A vertical hollow spindle, 25 mm in diameter, turns a robot's mast lift at 75 rpm. It runs in two 7005 angular-contact bearings whose facing sides are 110 mm apart, in a housing bored 42 mm between them.

I need the piece that sits on the spindle between the two inner rings and sets the bearings' preload. The rings' side faces run from 25 to about 32 mm in diameter; beyond that are the cages, which must not be touched. A locknut squeezes rings and spacer together: allow 5 kN. The space is greased and sealed. It turns with the spindle, and its length may be corrected at assembly. One per robot, 30 robots a year.

Length and squareness matter here; strength hardly does. The piece is drawn 6061 tube, faced at both ends on the lathe, first to 110.2 mm and then, at assembly, down to about 110 mm until the preload is right. A shorter spacer gives more preload, so facing can only raise it; a spacer faced too short must be replaced.

The outside is 30 mm, which bears on the rings and stays clear of the cages. The bore is 26 mm, so it slides over the 25 mm spindle with 0.5 mm all round and cannot bind.

The section is π / 4 × (30² − 26²) = 176 mm², so 5 kN gives 28 MPa. Under that load the tube shortens by 28 × 110 / 69,000 = 0.045 mm, which must be allowed for when it is faced: unclamped, it has to be that much longer. Edges carry a 0.3 mm chamfer, cut again after the last facing, so that no burr holds a ring off.

The part in CadQuery (millimetres):

```python
"""Spindle spacer."""

import cadquery as cq

BEARING_GAP = 110  # between the spindle's bearings
OUTSIDE = 30
BORE = 26
EDGE = 0.3

# faced to give the bearings their preload; the locknut clamps it between their inner rings
result = (
    cq.Workplane("XY")
    .circle(OUTSIDE / 2)
    .circle(BORE / 2)
    .extrude(BEARING_GAP)
    .edges("%CIRCLE")
    .chamfer(EDGE)
)
```
